Rain must not get between a camera housing and its curved window. The housing is a drum of 48 mm radius that runs out into a flat underside 103.8° below level. The window lies 0.65 mm off it. Angles count from level at the nose; lengths count along the flat. The window is 74 mm wide, from 38.5° above level to 32 mm along the flat, with 6 mm corners. The opening is 59 mm wide, from 30° above to 24 mm along, with 3 mm corners. Sixteen 2.2 mm screws pass through: at x ±33.3 they stand at 28°, −4°, −36°, −68° and −100°, and 24 mm along; at x ±11 they stand at 34.25° and 28 mm along. The gap may vary a little between screws. Make 60 a year.

The gap is small and uneven, so the seal has to be soft. I take closed-cell foam 1 mm thick: in 0.65 mm it is squeezed by 35%, which leaves some squeeze where the window lifts between screws. Closed cells don't soak up rain.

The foam follows the window's edge outside and the housing's opening inside. That leaves a frame about 7 to 8 mm wide, with nothing in the cameras' view. Holes of 2.6 mm clear the screws and leave at least 2.2 mm of foam on either side of them, so water has no short way past.

It is cut flat by laser, about 152 mm long, and needs no die for sixty a year. The foam is thin enough to bend round the drum by hand. An adhesive face holds it there while window and screws go on.

The part in CadQuery (millimetres):

```python
"""Window gasket."""

import math
import cadquery as cq

TAPPING_CLEAR = 2.6
DRUM_R = 48
DRUM_HALF = 37
SHELL_BACK = 116
SHELL_LOW = -21
GASKET_T = 1
GASKET_SQUEEZE = 0.35
WINDOW_R = 6
OPENING_R = 3
WINDOW_SEAT = DRUM_R + GASKET_T - GASKET_SQUEEZE
WINDOW_START, WINDOW_TAIL, OPENING_START, OPENING_TAIL, OPENING_HALF = 38.5, 32, 30, 24, 29.5  # degrees above level; length past the drum
WINDOW_SCREW_X = 33.3
WINDOW_SCREW_ANGLES = range(28, -101, -32)
WINDOW_SCREW_TAIL = 24
BAR_SCREW_X, BAR_SCREW_ANGLE, BAR_SCREW_TAIL = 11, (WINDOW_START + OPENING_START) / 2, (WINDOW_TAIL + OPENING_TAIL) / 2  # in the gasket's brow and tail


def sin(degrees):
    return math.sin(math.radians(degrees))


def cos(degrees):
    return math.cos(math.radians(degrees))


def facing(point, way):
    """A place whose z axis points along way: a screw's head looks that way."""
    return cq.Plane(origin=point, xDir=(1, 0, 0), normal=way)


def heel_angle(inset=0):
    """Degrees below level, from the nose, at which the drum runs out into the flat underside."""
    low = SHELL_LOW + inset
    return 180 + math.degrees(math.atan2(low, SHELL_BACK) - math.acos((DRUM_R - inset) / math.hypot(SHELL_BACK, low)))


def on_drum(radius, above):
    """(y, z) on the drum, so many degrees above level from the nose."""
    return -radius * cos(above), radius * sin(above)


def on_underside(radius, tail):
    """(y, z) on the flat underside, tail behind the place where it leaves the drum."""
    heel = heel_angle()
    y, z = on_drum(radius, -heel)
    return y + tail * sin(heel), z - tail * cos(heel)


def band(half, inner, outer, start, tail, corner=0):
    """A strip with round corners between two radii; it follows the drum from start degrees above level, then the underside for tail."""
    middle = (inner + outer) / 2
    tips = [cq.Vector(x, *p) for x in (-half, half) for p in (on_drum(middle, start), on_underside(middle, tail))]
    strip = (
        cq.Workplane("YZ", origin=(-half, 0, 0))
        .moveTo(*on_drum(inner, start))
        .threePointArc(on_drum(inner, -45), on_underside(inner, 0))
        .lineTo(*on_underside(inner, tail))
        .lineTo(*on_underside(outer, tail))
        .lineTo(*on_underside(outer, 0))
        .threePointArc(on_drum(outer, -45), on_drum(outer, start))
        .close()
        .extrude(2 * half)
    )
    if corner:
        strip = strip.edges().filter(lambda e: any((e.Center() - tip).Length < 0.01 for tip in tips)).fillet(corner)
    return strip


def window_seats():
    """The screws of one half of the gasket, as x, degrees above level, and length past the drum: six in its side, and one each in its brow and its tail."""
    side = [(WINDOW_SCREW_X, above, 0) for above in WINDOW_SCREW_ANGLES] + [(WINDOW_SCREW_X, -heel_angle(), WINDOW_SCREW_TAIL)]
    return side + [(BAR_SCREW_X, BAR_SCREW_ANGLE, 0), (BAR_SCREW_X, -heel_angle(), BAR_SCREW_TAIL)]


def window_screws(radius):
    return [facing((s * x, *(on_underside(radius, tail) if tail else on_drum(radius, above))), (0, *on_drum(1, above))) for s in (-1, 1) for x, above, tail in window_seats()]


inner = WINDOW_SEAT - GASKET_T
thickness = GASKET_T
opening = True

sheet = band(DRUM_HALF + 1, inner, inner + thickness, WINDOW_START + 1, WINDOW_TAIL + 1)
sheet = sheet.intersect(band(DRUM_HALF, inner - 1, inner + thickness + 1, WINDOW_START, WINDOW_TAIL, WINDOW_R))
if opening:
    sheet = sheet.cut(band(OPENING_HALF, inner - 1, inner + thickness + 1, OPENING_START, OPENING_TAIL, OPENING_R))
for place in window_screws(inner):
    sheet = sheet.cut(cq.Workplane(place).cylinder(6, TAPPING_CLEAR / 2))

result = sheet
```
